The door carriage of a load port runs on two rails and is lifted 375 mm by a rodless air cylinder beside it. This part takes the thrust from the cylinder's slider to the carriage. Datum: the cylinder's axis at the slider's middle.

- Slider: 60 mm square, 80 mm long. It is held to its tube by magnets only and should bear thrust alone; tube and rails are not exactly parallel.
- End covers of the cylinder: Ø39.6, starting 2.5 mm beyond the slider at each end of its travel.
- Carriage: 12 mm thick; its front face is 4 mm behind the axis and its edge 33 mm to one side.
- Thrust: 804 mm² x 0.42 MPa = 338 N, up; less when going down. Lost motion at a reversal: about 0.1 mm.
- Room: 64 mm above and below the datum, 35 mm on the side away from the carriage.
- It is fitted from the front, with carriage and cylinder in place.
- One for each port, 400 a year.

If the slider were screwed to the carriage, every error between tube and rails would load it sideways. I let it push between four prongs instead, milled with their web and leg from one piece of 6061 and anodised.

The prongs leave 0.05 mm at each end of the slider, so little motion is lost. Across the tube the slider has at least 1 mm of freedom.

The prongs reach 4 mm past the axis, so the thrust can act on the tube's centre line. At the ends of travel they pass beside the covers with 1 mm to spare. Each is 9 mm wide and nearly 10 mm high. Two share the thrust, 31 mm from the web: 169 x 31/(9 x 9.95²/6) = 35 MPa.

A leg 14 x 54 mm goes back to the carriage's edge. The thrust passes 40 mm beside its two M6 screws, which are 40 mm apart, and so turns the leg with 338 x 40/40 = 338 N at each. Their heads are sunk and reached from the front.

The part in OpenSCAD (millimetres):

```openscad
// Lift bracket.

$fn = 96;
eps = 0.01;

SCREW_CLEARANCE = 6.6;  // M6
SCREW_COUNTERBORE = 11;

PLATE_FRONT = 16;
GUIDE_HEIGHT = 24;
CARRIAGE_T = 12;
CARRIAGE_X = PLATE_FRONT + GUIDE_HEIGHT + CARRIAGE_T;
RODLESS_H = 40;

// The rodless cylinder lies along z, about the middle of its slider.
LIFT_TUBE = 33.6;
LIFT_SIDE = 60;
LIFT_SLIDER = 80;

// each slider pushes between four prongs, and is free across its tube
PRONG = [9, 10];
PRONG_PLAY = 0.05;
SLIDER_FLOAT = 1;

LIFT_BRACKET_Y = 40;
LIFT_BRACKET_GRIP = 35;
LIFT_BRACKET_PITCH = 40;

leg = [14, 54];
web = 9;
seat = CARRIAGE_X - PLATE_FRONT - RODLESS_H;
front = LIFT_SIDE / 2 + SLIDER_FLOAT + web;

// A box between two values of each coordinate.
module block(x, y, z) {
    translate([x[0], y[0], z[0]])
        cube([x[1] - x[0], y[1] - y[0], z[1] - z[0]]);
}

// Clearance holes along x from the seat, counterbored beyond the grip.
module clear(grip, through) {
    for (z = [-1, 1] * LIFT_BRACKET_PITCH / 2)
        translate([seat, LIFT_BRACKET_Y, z])
            rotate([0, 90, 0]) {
                translate([0, 0, -eps])
                    cylinder(d = SCREW_CLEARANCE, h = grip + 2 * eps);
                translate([0, 0, grip])
                    cylinder(d = SCREW_COUNTERBORE, h = through - grip + eps);
            }
}

// A web out to y = side, and four prongs that reach past the cylinder's axis beside its end covers.
module slider_fork(side) {
    inner = LIFT_TUBE / 2 + 3 + SLIDER_FLOAT;
    end = LIFT_SLIDER / 2;

    block([front - web, front], [-inner - PRONG[0], side], [-end - PRONG[1], end + PRONG[1]]);
    for (y = [-inner - PRONG[0], inner], z = [-end - PRONG[1], end + PRONG_PLAY])
        translate([seat, y, z])
            cube([front - seat, PRONG[0], PRONG[1] - PRONG_PLAY]);
}

difference() {
    union() {
        slider_fork(LIFT_BRACKET_Y + leg[0] / 2);
        block([seat, front],
              [LIFT_BRACKET_Y - leg[0] / 2, LIFT_BRACKET_Y + leg[0] / 2],
              [-leg[1] / 2, leg[1] / 2]);
    }
    clear(LIFT_BRACKET_GRIP, front - seat);
}
```
